Wheel centre for a 200 g combat robot, four a year. It carries a hollow rubber tyre, 33 across and 16 wide, with a free bore of 20.9. The tyre's side walls are 2 thick, with an open hollow between them, and it is made for a 21.5 rim.

The wheel goes on a gearmotor's steel shaft, 3 in diameter and 2.5 over its flat. The shaft stands 15 out of the gearbox, and the wheel's inner face is 2.6 from the gearbox. The flat begins 1.2 out.

Stalled, the motor gives 0.106 N m. Opponents will pull and knock at the wheel, and it must not work off the shaft. It has to come off with hand tools when a motor is changed.

The shaft reaches 12.4 mm into the wheel, and its flat can carry the torque. So I print the hub solid in PETG with a D bore, standing on its outer face so that the bore is upright and true. At stall the flat bears with about 140 N, roughly 14 MPa on average, well under PETG's yield.

To keep it on, an M2 set screw bears on the flat through a captive nut. It is fitted with a low-strength thread lock that suits plastics, as knocks would otherwise work it loose under the tyre; a hand key still undoes it. The nut drops into a pocket open at the inner face, in a housing that grows from a 45-degree foot. The screw's hole runs out through the rim, so a key reaches it with the tyre off, and the fitted tyre covers it.

The rim is 21.5 across and stretches the tyre by 0.6. Two ridges, 0.7 high, lie just inside the tyre's side walls and hold them. Rim and face are 1.2 thick, joined to the 6 mm boss by three ribs, which saves mass. A cone at the bore's mouth guides the shaft in.

CAD program (CadQuery, mm):

```python
"""Hub. The outer face lies on z = 0. The D bore slides on the N20's 3 mm shaft, and a set screw bears on the flat."""

import math

import cadquery as cq

PLAY = 0.2  # of the nut in its pocket, along the screw
LEAD_IN = 0.4
M2_CLEAR = 2.3
TYRE_W = 16
HUB_D = 21.5
TYRE_WALL, BEAD_RIDGE = 2, 0.7
HUB_WALL, HUB_BOSS, HUB_RIBS, HUB_PLAY = 1.2, 6, 3, 0.1
SET_IN = 3.4
SET_NUT = (4, 1.6)
SET_NUT_X = 2.6
N20_SHAFT = 3
N20_FLAT = 2.5

r, ridge, flat = HUB_D / 2, BEAD_RIDGE, N20_FLAT - N20_SHAFT / 2 + HUB_PLAY / 2
flats, thick, set_z = SET_NUT[0] + HUB_PLAY, SET_NUT[1] + PLAY, TYRE_W - SET_IN

ridges = [p for z in (TYRE_WALL, TYRE_W - TYRE_WALL - 3 * ridge) for p in ((r, z), (r + ridge, z + ridge), (r + ridge, z + 2 * ridge), (r, z + 3 * ridge))]
hub = (
    cq.Workplane("XZ")
    .polyline([(0, 0), (r, 0), *ridges, (r, TYRE_W - LEAD_IN), (r - LEAD_IN, TYRE_W), (r - HUB_WALL, TYRE_W), (r - HUB_WALL, HUB_WALL),
               (HUB_BOSS / 2, HUB_WALL), (HUB_BOSS / 2, TYRE_W), (0, TYRE_W)])
    .close()
    .revolve(360, (0, 0), (0, 1))
)
rib = cq.Workplane("XY").box(r - HUB_WALL / 2, HUB_WALL, TYRE_W / 2, centered=(False, True, False))
for i in range(HUB_RIBS):
    hub = hub.union(rib.rotate((0, 0, 0), (0, 0, 1), i * 360 / HUB_RIBS))

# Housing of the nut, on a 45 degree foot
half, low = flats / 2 + HUB_WALL, set_z - flats * 0.75
housing = (
    cq.Workplane("YZ")
    .polyline([(0, low - half), (half, low), (half, TYRE_W), (-half, TYRE_W), (-half, low)])
    .close()
    .extrude(SET_NUT_X + SET_NUT[1] + 2.4)
)
corner = flats / math.sqrt(3)  # of the nut, from its centre
pocket = (
    cq.Workplane("YZ")
    .workplane(offset=SET_NUT_X + SET_NUT[1] - thick)
    .polyline([(0, set_z - corner), (flats / 2, set_z - corner / 2), (flats / 2, TYRE_W), (-flats / 2, TYRE_W), (-flats / 2, set_z - corner / 2)])
    .close()
    .extrude(thick)
)
screw = cq.Workplane("YZ").center(0, set_z).circle(M2_CLEAR / 2).extrude(HUB_D)

bore_r = (N20_SHAFT + HUB_PLAY) / 2
chord = math.sqrt(bore_r**2 - flat**2)
bore = (
    cq.Workplane("XY")
    .moveTo(flat, -chord)
    .lineTo(flat, chord)
    .threePointArc((-bore_r, 0), (flat, -chord))
    .close()
    .extrude(TYRE_W)
)
lead_in = cq.Workplane(obj=cq.Solid.makeCone(flat, N20_SHAFT / 2 + LEAD_IN, 0.85, pnt=cq.Vector(0, 0, TYRE_W - 0.85)))

result = hub.union(housing).cut(pocket).cut(screw).cut(bore).cut(lead_in)
```
